This block joins a floating syringe drive. From the midpoint between its two 5 mm rods (x = ±8.75 mm), it holds a syringe at y = -12 mm, with barrels of 6.5 to 8 mm on 0.25 mm film, changed from the front and pressed by a nylon-tipped M4 thumb screw from the right; a 3 mm lead screw at y = 14 mm in two flanged bearings, 7 mm outside and 22.5 mm apart over their seats, with 25 N peak thrust; and a 9.6 mm spring from below at y = 2.5 mm. Switches of 5 × 17 mm stand at x = ∓7.5 mm, y = 8 mm: the left looks up and is set by hand, the right looks down and trips after 0.7 of its 1.5 mm tip travel, when the block lands on a screw head. A strip on two M3 screws at the right, y = 15.5 mm, 5 and 14 mm below the block's top, must clear a 25 mm wide carriage. Laboratory use, 40 a year.

Rods, screw and syringe must be parallel, so all their seats are cut in one milled block of 6061-T6, anodised black. The bearings' distance sets its height at 22.5 mm.

The barrel lies in a groove that opens to the front and has a 120° V as its left wall. The thumb screw presses it sideways into the V, which seats thin and thick barrels on two lines each. A 6.5 mm barrel lies 0.87 mm further left than one of 8 mm, so the needle must be lined up anew after such a change. The barrel's flange rests on the block's top and takes the plunger's push.

The right switch has a 5.1 mm bore that runs right through, so that it can be set by hand. On a 0.8 mm floor its tip would stand out 0.7 mm, which is just what it needs to trip: with a floor 0.05 mm too thick, or a switch that trips 0.05 mm later, the landed block would give no signal. To set it, the block is landed on a 0.1 mm feeler, laid on the screw head beside the tip. The switch ends 4.8 mm below the block's top, so a thin pin beside its leads pushes it down until it trips, and holds it while its set screw is tightened. With the feeler taken out, it trips 0.1 mm before the block lands, and 0.8 of its 1.5 mm travel is used. The left switch has a through bore too, where it slides to its place. An M3 set screw holds each.

The spring has a pocket 10.2 mm wide and 8 mm deep. M3 set screws from the front hold the rods. At 26 mm the block is 0.5 mm prouder than the carriage on each side, which keeps the strip clear.

The model, in build123d:

```python
"""Clamp block. x and y count from the midpoint between the rods; z = 0 lies 8.5 mm above the block's top."""

from collections import namedtuple
from math import hypot, radians, sin, tan
from build123d import *

LOW = (Align.CENTER, Align.CENTER, Align.MIN)
HIGH = (Align.CENTER, Align.CENTER, Align.MAX)
LEFT = (-1, 0, 0)
RIGHT = (1, 0, 0)
REAR = (0, 1, 0)
DOWN = (0, 0, -1)
UP = (0, 0, 1)
SIDES = (-1, 1)
PITCH = {2: 0.4, 2.5: 0.45, 3: 0.5, 4: 0.7, 5: 0.8, 6: 1.0, 8: 1.25}
LEAD_IN = 0.3
TOWER_W = 25
TOWER_ROD_D = 5
TOWER_ROD_X = 8.75
SYRINGE_Y, SCREW_Y, SPRING_Y = -12, 14, 2.5
STRIP_SCREWS = [(15.5, -13.5), (15.5, -22.5)]
CLAMP_Z, CLAMP_TOP, CLAMP_FRONT, CLAMP_REAR = -31, -8.5, -16, 20.5
CLAMP_SIDE = TOWER_W / 2 + 0.5  # it holds the stop strip clear of the carriage
CLAMP_SCREW_Z, CLAMP_SET_Z, SPRING_POCKET = -19.5, -26, (10.2, 8)
VEE, VEE_R, VEE_LIP = 120, 3.1, 3  # the barrel's seat: angle, root radius, and the front flank's end left of the middle
GROOVE_RIGHT, GROOVE_REAR = 5.8, 4.8  # from the syringe's axis; the groove takes barrels of 6.5 to 8.4
LINER = (0.25, 6.4, 19)  # film between the V and the glass: thickness, width, height
BEARING = (3, 7, 3, 8.1, 0.8)  # F683: bore, outside, width, flange, its thickness
END_SWITCH = (-7.5, 8)
DOWN_SWITCH = (7.5, 8)
SWITCH_BORE, END_SET_Z, DOWN_SET_Z = 5.1, -11.5, -18  # each switch slides into its bore, and a set screw holds it
BARREL_D = 8
Bore = namedtuple("Bore", "kind at into d depth through pilot pitch head far eased", defaults=(False, None, None, None, False, False))


def drilled(at, into, d, depth, through=False, head=None, eased=False):
    """A plain hole; head is a counterbore's diameter and depth, and eased gives it a lead-in."""
    return Bore("drill", at, into, d, depth, through, head=head, eased=eased)


def tapped(at, into, d, depth, through=False, pilot=None, pitch=None, head=None):
    """A thread of that depth; pilot is how deep its core is drilled."""
    pitch = pitch or PITCH[d]
    return Bore("tap", at, into, d, depth, through, pilot or (depth if through else depth + 3 * pitch), pitch, head)


def reamed(at, into, d, depth, through=False, far=False, pilot=None):
    """An H7 hole with a lead-in, and with far another where it comes out."""
    return Bore("ream", at, into, d, depth, through, pilot or (depth if through else depth + 1), far=far, eased=True)


def core_of(bore):
    """The drill that goes before a tap or a reamer."""
    return round((bore.d - (bore.pitch if bore.kind == "tap" else 0.2 if bore.d > 4 else 0.1)) * 20 + 0.01) / 20


def cut(bores):
    """Takes holes out of the part that is being built."""
    for b in bores:
        with Locations(Plane(b.at, z_dir=b.into)):
            Cylinder(b.d / 2, b.depth, align=LOW, mode=Mode.SUBTRACT)
            if b.pilot and b.pilot > b.depth:
                Cylinder(core_of(b) / 2, b.pilot, align=LOW, mode=Mode.SUBTRACT)
            if b.head:
                Cylinder(b.head[0] / 2, b.head[1], align=LOW, mode=Mode.SUBTRACT)
            if b.eased:
                Cone(b.d / 2 + LEAD_IN, b.d / 2, LEAD_IN, align=LOW, mode=Mode.SUBTRACT)
            if b.far:
                with Locations((0, 0, b.depth)):
                    Cone(b.d / 2, b.d / 2 + LEAD_IN, LEAD_IN, align=HIGH, mode=Mode.SUBTRACT)


def slab(x0, x1, y0, y1, z0, z1, mode=Mode.ADD):
    """A block between these faces, in the part that is being built."""
    with Locations((x0, y0, z0)):
        Box(x1 - x0, y1 - y0, z1 - z0, align=Align.MIN, mode=mode)


def vertices_near(sketch, *points):
    return [min(sketch.vertices(), key=lambda v: hypot(v.X - x, v.Y - y)) for x, y in points]


def thumb_hole(side, z):
    return tapped((side, SYRINGE_Y, z), LEFT, 4, side - 2, True)


CLAMP_H = CLAMP_TOP - CLAMP_Z
CLAMP_HOLES = [
    *(reamed((side * TOWER_ROD_X, 0, CLAMP_TOP), DOWN, TOWER_ROD_D, CLAMP_H, True) for side in SIDES),
    reamed((0, SCREW_Y, CLAMP_TOP), DOWN, BEARING[1], CLAMP_H, True, far=True),
    drilled((*END_SWITCH, CLAMP_Z), UP, SWITCH_BORE, CLAMP_H, True, eased=True),
    # the needle-down switch is set by hand to trip 0.1 before the block lands; its bore has no lead-in below, where the screw head bears
    drilled((*DOWN_SWITCH, CLAMP_TOP), DOWN, SWITCH_BORE, CLAMP_H, True, eased=True),
    tapped((-CLAMP_SIDE, END_SWITCH[1], END_SET_Z), RIGHT, 3, CLAMP_SIDE + END_SWITCH[0] - 1.5, True),
    tapped((CLAMP_SIDE, DOWN_SWITCH[1], DOWN_SET_Z), LEFT, 3, CLAMP_SIDE - DOWN_SWITCH[0] - 1.5, True),
    drilled((0, SPRING_Y, CLAMP_Z), UP, *SPRING_POCKET),
    *(tapped((side * TOWER_ROD_X, CLAMP_FRONT, CLAMP_SET_Z), REAR, 3, -CLAMP_FRONT - 1.5, True) for side in SIDES),
    thumb_hole(CLAMP_SIDE, CLAMP_SCREW_Z),
    *(tapped((CLAMP_SIDE, y, z), LEFT, 3, 5.8) for y, z in STRIP_SCREWS),
]


def barrel_groove():
    """The groove about the syringe's axis. Its left wall is a lined V, into which the thumb screw presses the barrel."""
    slope, front = tan(radians(VEE / 2)), CLAMP_FRONT - SYRINGE_Y - 1
    root = -(BARREL_D / 2 + LINER[0]) / sin(radians(VEE / 2))
    corners = [(root, 0), (root + GROOVE_REAR / slope, GROOVE_REAR), (GROOVE_RIGHT, GROOVE_REAR)]
    with BuildSketch() as groove:
        Polygon((GROOVE_RIGHT, front), *corners[::-1], (-VEE_LIP, (root + VEE_LIP) * slope), (-VEE_LIP, front), align=None)
        fillet(vertices_near(groove, *corners), VEE_R)
    return groove.sketch


groove = Pos(0, SYRINGE_Y, CLAMP_Z) * barrel_groove()
with BuildPart() as part:
    slab(-CLAMP_SIDE, CLAMP_SIDE, CLAMP_FRONT, CLAMP_REAR, CLAMP_Z, CLAMP_TOP)
    extrude(groove, amount=CLAMP_H, dir=UP, mode=Mode.SUBTRACT)
    cut(CLAMP_HOLES)

result = part.part
```
